- Purpose: the output of a micro servo, from the last pinion to the user's arm, 0.3 N m in a stall. z from the servo's underside.
- Last pinion: 10 teeth, module 0.3, shifted +0.4, 5.55 mm away, z 23.9 to 26.8. Reduction 2.7.
- Beside it, at the same distance, a Ø6.84 wheel turns from z 21.9 to 23.9.
- Bearings: 3 × 6 × 2 mm, top at z 16.6; 5 × 8 × 2.5 mm, underside at z 27.2, put on from above at assembly.
- Arm: standard 25-tooth spline, 5 mm size, engaged from z 30.9 to 33.8; M2.5 screw reaching down to z 29.8.
- A Ø1.5 mm stop pin crosses the axis at z 17.75.
- A plastic magnet holder sits on the lower end, z 11 to 14, and must not turn on it.
- The spline is open to room air.
- Quantity: 10,000 a year.

A pinion of 10 teeth and a reduction of 2.7 call for 27 teeth, here 2.6 mm wide. They carry 0.3 N m / 4.05 mm = 74 N. Shaft, gear and spline are metal injection moulded as one piece in 16MnCr5, so no joint has to pass the torque. That leaves drilling, tapping and two ground bearing seats. The teeth are case-hardened, and thin nickel protects the exposed spline.

The diameters step so that each bearing goes on from its own end: 3.0 mm below and 4.995 mm above. The waist between is at most 3.9 mm, which leaves 0.18 mm to the neighbouring wheel. A 5.8 mm collar stops 0.15 mm short of the upper bearing, so closing the case can't clamp the shaft.

The M2.5 thread is 5 mm deep. Round it the spline's root still has 0.78 mm of wall. A flat 0.4 mm deep at the foot keeps the magnet holder from turning.

The part in FreeCAD (millimetres):

```python
"""Output gear."""

import FreeCAD as App
import Part
from FreeCAD import Vector
from math import acos, cos, pi, radians, sin, tan

DRAFT = 0.6
LEAD_IN = 0.3
SEAT_PAD_Z = 27.2
GEAR_FLOOR_Z = 17.6
STOP_FLOOR_Z = 16.6
HORN_SCREW_D = 2.5
HORN_SCREW_PITCH = 0.45
STAGES = ((0.2, 9, 26, 0.8), (0.2, 10, 33, 1.0), (0.2, 12, 31, 1.4), (0.2, 10, 33, 2.0), (0.3, 10, 27, 2.6))
SHIFTS = (0.4, 0.4, 0.5, 0.4, 0.4)  # in modules, outward on the pinion and inward on the wheel
BACKLASH = (0.03, 0.03, 0.03, 0.02, 0.02)
PRESSURE_ANGLE = 20
WHEEL_GAP = 0.3
SMALL_LEAD_IN = 0.1
SHIM_T = 0.2
WHEEL_W = {n + 1: stage[3] for n, stage in enumerate(STAGES)}
WHEEL_Z = {n: GEAR_FLOOR_Z + SHIM_T + sum(WHEEL_W[k] + WHEEL_GAP for k in range(1, n)) for n in WHEEL_W}
UPPER_BEARING, UPPER_BEARING_Z = (5.0, 8.0, 2.5), SEAT_PAD_Z  # MR85ZZ
LOWER_BEARING = (3.0, 6.0, 2.0)  # MR63
JOURNAL_PLAY = 0.005
SHAFT_FLOAT = 0.15
JOURNAL_D = UPPER_BEARING[0] - JOURNAL_PLAY
SHAFT_Z, SHAFT_TOP, WAIST_D, COLLAR_D, COLLAR_Z = 11.0, 33.8, 3.9, 5.8, UPPER_BEARING_Z - SHAFT_FLOAT
FLAT_L, FLAT_DEPTH = 2.0, 0.4
SPLINE_MODULE, SPLINE_TEETH, SPLINE_ANGLE, SPLINE_Z = 0.18, 25, 30, 30.8
HORN_THREAD_DEPTH = 5.0
STOP_PIN_D = 1.5
STOP_PIN_Z = 17.75


def tip_diameter(module, teeth, shift):
    return module * (teeth + 2 + 2 * shift)


def gear_outline(module, teeth, shift=0.0, backlash=0.0, topping=0.0, pressure_angle=PRESSURE_ANGLE, first_tooth=0):
    """Involute teeth, 2.25 modules deep less the topping. Each root is one full radius, tangent to both flanks."""
    alpha, pitch = radians(pressure_angle), 2 * pi / teeth
    base_r, full_r = module * teeth / 2 * cos(alpha), tip_diameter(module, teeth, shift) / 2
    tip_r, root_r = full_r - topping * module, full_r - 2.25 * module
    half_tooth = (pi / 2 + 2 * shift * tan(alpha) - backlash / module) / teeth + tan(alpha) - alpha

    def roll(r):
        return acos(min(base_r / r, 1))

    def flank(r):
        return half_tooth - tan(roll(r)) + roll(r)

    def polar(r, angle):
        return Vector(r * cos(angle), r * sin(angle), 0)

    foot_r = root_r
    for _ in range(12):
        gap = pitch / 2 - flank(foot_r)
        foot_r = root_r / (cos(gap) - sin(gap) * tan(pi / 4 - (roll(foot_r) + gap) / 2))
    radii = [foot_r + (tip_r - foot_r) * (k / 5) ** 1.5 for k in range(6)]
    edges = []
    for k in range(teeth):
        middle = radians(first_tooth) + k * pitch
        rising = [polar(r, middle - flank(r)) for r in radii]
        falling = [polar(r, middle + flank(r)) for r in reversed(radii)]
        rising_curve, falling_curve = Part.BSplineCurve(), Part.BSplineCurve()
        rising_curve.interpolate(rising)
        falling_curve.interpolate(falling)
        tip = Part.Arc(rising[-1], polar(tip_r, middle), falling[0])
        root = Part.Arc(falling[-1], polar(root_r, middle + pitch / 2), polar(foot_r, middle + pitch - flank(foot_r)))
        edges += [curve.toShape() for curve in (rising_curve, tip, falling_curve, root)]
    return Part.Face(Part.Wire(edges))


def wheel_outline(stage, first_tooth):
    module, _, teeth, _ = STAGES[stage]
    return gear_outline(module, teeth, -SHIFTS[stage], BACKLASH[stage], first_tooth=first_tooth)


def spline_outline():
    return gear_outline(SPLINE_MODULE, SPLINE_TEETH, pressure_angle=SPLINE_ANGLE)


def shaft_profile():
    foot, seat = LOWER_BEARING[0] / 2, JOURNAL_D / 2
    spline = tip_diameter(SPLINE_MODULE, SPLINE_TEETH, 0) / 2
    low, high = WHEEL_Z[5], WHEEL_Z[5] + WHEEL_W[5]
    shoulder = WAIST_D / 2 - (low - STOP_FLOOR_Z) * tan(radians(DRAFT))
    return [(foot - SMALL_LEAD_IN, SHAFT_Z), (foot, SHAFT_Z + LEAD_IN), (foot, STOP_FLOOR_Z), (shoulder, STOP_FLOOR_Z),
            (WAIST_D / 2, low), (WAIST_D / 2, high), (COLLAR_D / 2, high), (COLLAR_D / 2, COLLAR_Z), (seat, COLLAR_Z),
            (seat, SPLINE_Z - LEAD_IN), (spline, SPLINE_Z), (spline, SHAFT_TOP - LEAD_IN), (spline - LEAD_IN, SHAFT_TOP)]


def shaft_flat(play=0.0):
    """What the flat takes off the shaft's foot; with play, the key that lies on it."""
    d = LOWER_BEARING[0]
    return Part.makeBox(d / 2, d, FLAT_L - 2 * play, Vector(d / 2 - FLAT_DEPTH + play / 2, -d / 2, SHAFT_Z))


def output_gear_body():
    """Shaft, gear and spline before the holes."""
    # drawn on the -x side, so that the seam runs through a gap of the spline
    points = [Vector(-r, 0, z) for r, z in [(0, SHAFT_Z), *shaft_profile(), (0, SHAFT_TOP)]]
    profile = Part.Face(Part.makePolygon(points + points[:1]))
    shaft = profile.revolve(Vector(0, 0, 0), Vector(0, 0, 1), 360)

    wheel = wheel_outline(4, 180).extrude(Vector(0, 0, WHEEL_W[5]))
    wheel.translate(Vector(0, 0, WHEEL_Z[5]))

    spline_l = SHAFT_TOP - SPLINE_Z
    spline_gaps = Part.makeCylinder(COLLAR_D / 2, spline_l).cut(spline_outline().extrude(Vector(0, 0, spline_l)))
    spline_gaps.translate(Vector(0, 0, SPLINE_Z))

    return shaft.fuse(wheel).removeSplitter().cut(spline_gaps)


gear = output_gear_body()
for radius, depth in ((HORN_SCREW_D / 2, HORN_THREAD_DEPTH),
                      ((HORN_SCREW_D - HORN_SCREW_PITCH) / 2, HORN_THREAD_DEPTH + 2 * HORN_SCREW_PITCH)):
    gear = gear.cut(Part.makeCylinder(radius, depth, Vector(0, 0, SHAFT_TOP - depth)))
gear = gear.cut(shaft_flat())
gear = gear.cut(Part.makeCylinder(STOP_PIN_D / 2, 2 * WAIST_D, Vector(-WAIST_D, 0, STOP_PIN_Z), Vector(1, 0, 0)))

result = gear
Part.show(result)
```
